- Job: holds a frameless motor behind a strain wave reducer, and carries the shaft's rear bearing, a brake and an encoder board.
- Datum: the reducer's seat; distances run backward along the axis.
- Front: a gear case ends at 37 mm, with a 115 mm bore and six M5 threads on a 126.4 mm circle.
- Stator: 85 mm across, 13 mm long, glued in with its iron from 68 to 81 mm; windings stand out 5.5 mm at each end. The rotor runs inside with a 0.6 mm gap.
- Rear face at 107 mm: bearing 12 x 28 x 8 mm; brake on three M3 screws, 48 mm circle, over a steel plate 56 mm across and 3 mm thick with a 15 mm bore, which its linings rub on and which keeps the bearing in; board on three M3 posts, 68 mm circle; a cover with an 80 mm bore, held by three M3 screws from the side; a way for the motor's leads.
- Room: a lamp box lies 107 mm below the axis. Round the gear case six M8 screw heads, 13 mm across on a 164 mm circle, reach back to 38.6 mm.
- Torque: under 3 N m. Two needed yearly.

The 0.6 mm air gap rules the design: the stator must run true to the gear case. I turn the housing from solid aluminium 6061-T6 and cut the 3 mm front spigot and the 85.05 mm stator seat in one chucking. The rotor runs in the rear bearing, whose bore opens to the rear: I cut that in a second chucking, with the spigot running true within 0.02 mm. Aluminium also leads the motor's heat away.

The outside is a plain 148 mm cylinder, which needs no separate flange. It passes the M8 heads with 1.5 mm to spare. The six M5 screws sink through it in 10 mm counterbores, 54 mm deep, and clamp on the last 8 mm. About 5 mm of wall remains on either side of each counterbore.

Behind the stator a step of 1.2 mm stops the iron. The 12 mm of room beyond it clears the windings and their sensor board. The rear wall is 14 mm thick. It takes the bearing in a 9 mm deep bore, which leaves the bearing some end play, and blind M3 threads for brake and posts. A 7 mm hole passes the leads.

An 80 mm boss, 8 mm long, centres the cover and takes its three side screws.

The part in build123d (millimetres):

```python
"""Inner motor housing. z = 0 is the reducer's seat and z points forward, so the brief's distances are negative here."""

from math import cos, radians, sin, tan
from typing import NamedTuple
from build123d import *

PITCH = {3: 0.5, 4: 0.7, 5: 0.8, 6: 1, 8: 1.25, 10: 1.5, 12: 1.75, 16: 2}
CLEAR = {3: 3.4, 4: 4.5, 5: 5.5, 6: 6.6, 8: 9, 10: 11, 16: 17}
B6001 = (12, 28, 8)
LEAD_IN = 0.5
SLIP = 0.04
CLIP_SCREW = 17
UNIT_BODY = (115, 32.5)
CASE_R = 92
CASE_BACK = 37
CASE_BODY_R = 69
HOUSING_BOLT_R = 63.2
HUB_CLIP_AT, HOUSING_CLIP_AT = (100, 24), (5, -71)  # angle and z on the gear case, and on the outer motor's housing
HOUSING_FLANGE, HOUSING_SPIGOT, HOUSING_BOSS, REAR_WALL = 8, 3, 8, 14
STATOR = (85, 63)
STATOR_RIM = 2.2
WINDING_ROOM = 12
BRAKE_BOLT_R = 24
LEAD_HOLE = (7, 32)
STANDOFF_R = 34
COVER_BORE = 80


class Drive(NamedTuple):
    """What differs between the two tilt drives."""

    radius: float  # of the motor housing
    room: float  # radius of the hollow in front of the stator
    rear: float  # from the seat to the housing's rear face
    stack: float  # length of the motor's iron


INNER_DRIVE, OUTER_DRIVE = Drive(74, 53, 107, 13), Drive(52.5, 44, 202, 23)
UP, DOWN = (0, 0, 1), (0, 0, -1)


def polar(r, angle):
    return r * cos(radians(angle)), r * sin(radians(angle))


def circle_of(r, count, start=0):
    return [polar(r, start + 360 * k / count) for k in range(count)]


def facing(at, z_dir, x_dir=None):
    return Plane(at, x_dir=x_dir, z_dir=z_dir).location


def polygon(corners):
    """A sketch through corners; a third number rounds that corner."""
    with BuildSketch() as sketch:
        Polygon(*[c[:2] for c in corners], align=None)
        for x, y, radius in (c for c in corners if len(c) == 3):
            fillet(sketch.vertices().sort_by_distance((x, y, 0))[0], radius)
    return sketch.sketch


def chamfered(profile):
    """The corners (r, z) of a turned profile; a third number breaks that corner."""
    corners = []
    for before, here, after in zip(profile[-1:] + profile, profile, profile[1:] + profile[:1]):
        point = Vector(here[:2])
        ways = [(Vector(other[:2]) - point).normalized() * here[2] for other in (before, after)] if len(here) == 3 else [Vector()]
        corners += [tuple(point + way)[:2] for way in ways]
    return corners


def half_section(profile):
    return Plane.XZ * polygon(chamfered(profile))


class Drilling(NamedTuple):
    """One hole: its mouth, its way in, and what is done to it."""

    at: tuple
    along: tuple
    d: float
    depth: float
    kind: str = "plain"  # plain, tap or ream
    blind: bool = False
    counterbore: tuple = None
    countersink: float = 0
    pitch: float = 0

    @property
    def drill(self):
        return round({"plain": self.d, "tap": self.d - self.pitch, "ream": self.d - 0.2}[self.kind] * 20) / 20

    @property
    def drilled(self):
        """Depth of the drill's full diameter."""
        return self.depth + self.blind * {"plain": 0, "tap": 3 * self.pitch, "ream": 0.6}[self.kind]


def holes(spots, z, d, depth, along=DOWN, **more):
    return [Drilling((x, y, z), along, d, depth, **more) for x, y in spots]


def tapped(spots, z, m, depth, along=DOWN, **more):
    return holes(spots, z, m, depth, along, kind="tap", **{"pitch": PITCH[m], **more})


def cross(at, along, d, depth, tap=False, **more):
    return [Drilling(at, along, d, depth, **({"kind": "tap", "pitch": PITCH[d]} if tap else {}) | more)]


def radial(r, angles, z, d, depth, **more):
    return [hole for a in angles for hole in cross((*polar(r, a), z), (*polar(-1, a), 0), d, depth, **more)]


def drill(drillings):
    """Takes the holes out of the part that is being built."""
    tools = []
    for hole in drillings:
        r, tip = hole.d / 2, hole.drill / 2
        mouth = [(r, 0)]
        if hole.counterbore:
            mouth = [(hole.counterbore[0] / 2, 0), (hole.counterbore[0] / 2, hole.counterbore[1]), (r, hole.counterbore[1])]
        if hole.countersink:
            mouth = [(hole.countersink / 2, 0), (r, hole.countersink / 2 - r)]
        floor = [(0, hole.depth)]
        if hole.blind:
            floor = [(tip, hole.depth), (tip, hole.drilled)] * (hole.kind != "plain") + [(0, hole.drilled + tip / tan(radians(59)))]
        section = Face(Wire.make_polygon([(x, 0, z) for x, z in [(0, 0), *mouth, (r, hole.depth), *floor]]))
        tools.append(Solid.revolve(section, 360, Axis.Z).moved(facing(hole.at, hole.along)))
    if tools:
        add(tools, mode=Mode.SUBTRACT)


def turned(profile, drillings=()):
    """A piece that is turned, then drilled."""
    with BuildPart() as part:
        revolve(half_section(profile), Axis.Z)
        drill(drillings)
    return part.part


def clip_threads(clips, wall):
    """The tapped hole under the tab of each P-clip."""
    return [h for clip in clips for h in cross(tuple((clip * Pos(CLIP_SCREW, 0)).position), tuple(-Plane(clip).z_dir), 4, wall, tap=True)]


C = LEAD_IN
HOUSING_BOLTS, BRAKE_BOLTS, STANDOFFS = circle_of(HOUSING_BOLT_R, 6, 15), circle_of(BRAKE_BOLT_R, 3), circle_of(STANDOFF_R, 3, 30)
COVER_ANGLES = (60, 180, 300)
HUB_CLIP, HOUSING_CLIP = [facing((*polar(r, angle), z), (*polar(1, angle), 0), DOWN) for r, (angle, z) in ((CASE_R, HUB_CLIP_AT), (OUTER_DRIVE.radius, HOUSING_CLIP_AT))]
BEARING_PLAY = 0.5


def stack_back(drive):
    return REAR_WALL + WINDING_ROOM - drive.rear


def housing_profile(drive):
    nose, flange, rear = HOUSING_SPIGOT - CASE_BACK, -CASE_BACK - HOUSING_FLANGE, -drive.rear
    spigot, boss, seat, mouth = (UNIT_BODY[0] - SLIP) / 2, (COVER_BORE - SLIP) / 2, (STATOR[0] + 0.05) / 2, stack_back(drive) + drive.stack + 4
    collar = [(drive.radius, -CASE_BACK, 1)] if drive.radius > CASE_BODY_R else [(drive.radius, flange), (CASE_BODY_R, flange, 1), (CASE_BODY_R, -CASE_BACK, C)]
    return [(B6001[1] / 2, rear, C), (boss, rear, C), (boss, rear + HOUSING_BOSS), (drive.radius, rear + HOUSING_BOSS, 4), *collar, (spigot, -CASE_BACK),
        (spigot, nose, C), (drive.room, nose, C), (drive.room, mouth),
        (seat, mouth, 1), (seat, stack_back(drive)), (STATOR[0] / 2 - STATOR_RIM + 1, stack_back(drive)), (STATOR[0] / 2 - STATOR_RIM + 1, rear + REAR_WALL),
        (12, rear + REAR_WALL), (12, rear + B6001[2] + 2 * BEARING_PLAY), (B6001[1] / 2, rear + B6001[2] + 2 * BEARING_PLAY)]


def housing_holes(drive):
    rear, flange = -drive.rear, -CASE_BACK - HOUSING_FLANGE
    if drive.radius > CASE_BODY_R:
        bolts = holes(HOUSING_BOLTS, rear + HOUSING_BOSS, CLEAR[5], -CASE_BACK - rear - HOUSING_BOSS, UP, counterbore=(10, flange - rear - HOUSING_BOSS))
    else:
        bolts = holes(HOUSING_BOLTS, flange, CLEAR[5], HOUSING_FLANGE, UP)
    return bolts + tapped([(-x, y) for x, y in BRAKE_BOLTS + STANDOFFS], rear, 3, 9, UP, blind=True) + holes([(0, LEAD_HOLE[1])], rear, LEAD_HOLE[0], REAR_WALL, UP)


def housing_radial(drive):
    clip = clip_threads([HOUSING_CLIP], drive.radius - drive.room + 0.5) if drive is OUTER_DRIVE else []
    return radial((COVER_BORE - SLIP) / 2, [180 - a for a in COVER_ANGLES], HOUSING_BOSS / 2 - drive.rear, 3, 6, tap=True, blind=True) + clip


drive = INNER_DRIVE

result = turned(housing_profile(drive), housing_holes(drive) + housing_radial(drive))
```
